- Closes the battery bay under a floor toy; a child must not open it by hand.
- Datum: middle of the bay on the toy's underside, x along the cells, z up into the toy.
- Recess in the shell: x from -35.85 to 40.35, 47.4 wide, 1.7 deep.
- At the -x end two windows, 8.4 wide and 4.8 long, lie at y = ±12. The shell's edge beyond them is 1.6 wide, with its top at z = 3.3.
- At x = 34.15 a round pocket, 7.8 across, goes up to z = 3.6; above it is a pilot for one 2.2 x 8 screw with a head 4.2 across and 1.8 high.
- A finger dish in the shell begins at x = 39.3, behind the recess.
- Cells lie from z = 1.8 upward, 69 g in all; their springs push lengthwise, not on the door.
- Nothing may stand below the underside.
- 100,000 a year.

The door carries only the weight of the cells, so a flat ABS moulding 1.7 mm thick is enough. It fills the recess with 0.2 mm of gap all round and stays 0.1 mm clear of the cells.

One screw is the tool lock, so the other end must hold without one. Two tabs, 8 mm wide and 1.4 mm thick, rise through the windows and hook 2 mm outward over the shell's edge, with 0.2 mm of clearance above it. The door is hooked in at a slant and swung shut. A bevel under each hook's tip eases that.

The screw head must not touch the floor. The door therefore bulges upward into a 7.4 mm cup, in which the head lies 1.9 mm deep. The plastic under the head stays 1.7 mm thick, the same as the plate. At the screw's end the door's back reaches about 0.9 mm over the finger dish, so a fingernail can lift it.

The part in FreeCAD (millimetres):

```python
"""Battery door. In the bay's coordinates; two tabs hook over the plinth."""

import FreeCAD as App
import Part
from FreeCAD import Vector

SMALL_SCREW = (2.2, 8, 4.2, 1.8)
SMALL_CLEAR = 2.5
CELL_L = 50.3
BAY_T = 1.6
DOOR_T, DOOR_W, DOOR_FRONT, DOOR_REAR, DOOR_GAP = 1.7, 47, 7, 11.5, 0.2
TAB_Y = 12
TAB_W = 8
TAB_T = 1.4
TAB_REACH = 2
DOOR_SCREW, CUP_D, CUP_DEEP = 5.5, 7.4, 1.9  # the screw's head lies sunk in a cup
STRIP_T = 0.3
DOME_H = 0.9
SPRING_L = 5.5
BAY_L = CELL_L + SPRING_L + DOME_H + 2 * STRIP_T
PLINTH_H = DOOR_T + BAY_T
DOOR_X = (-BAY_L / 2 - DOOR_FRONT, BAY_L / 2 + DOOR_REAR)


def rod(d, z0, z1):
    return Part.makeCylinder(d / 2, z1 - z0, Vector(BAY_L / 2 + DOOR_SCREW, 0, z0))


door = Part.makeBox(DOOR_X[1] - DOOR_X[0], DOOR_W, DOOR_T, Vector(DOOR_X[0], -DOOR_W / 2, 0))
door = door.makeFillet(2, [e for e in door.Edges if e.BoundBox.ZLength > DOOR_T / 2])

cup = rod(CUP_D, DOOR_T, DOOR_T + CUP_DEEP)
cup = cup.makeChamfer(0.3, [e for e in cup.Edges if e.CenterOfMass.z > DOOR_T + CUP_DEEP - 0.01])
door = door.fuse(cup)
door = door.cut(rod(SMALL_SCREW[2] + 0.4, 0, CUP_DEEP))
door = door.cut(rod(SMALL_CLEAR, 0, DOOR_T + CUP_DEEP))

x, under = DOOR_X[0], PLINTH_H + DOOR_GAP
profile = [(x, DOOR_T), (x + TAB_T + 0.2, DOOR_T), (x + TAB_T, under + TAB_T), (x - TAB_REACH, under + TAB_T),
           (x - TAB_REACH, under + 0.4), (x - TAB_REACH + 0.8, under), (x, under)]
for y in (-TAB_Y, TAB_Y):
    points = [Vector(px, y - TAB_W / 2, pz) for px, pz in profile]
    tab = Part.Face(Part.makePolygon(points + points[:1])).extrude(Vector(0, TAB_W, 0))
    door = door.fuse(tab)

result = door.removeSplitter()
Part.show(result)
```
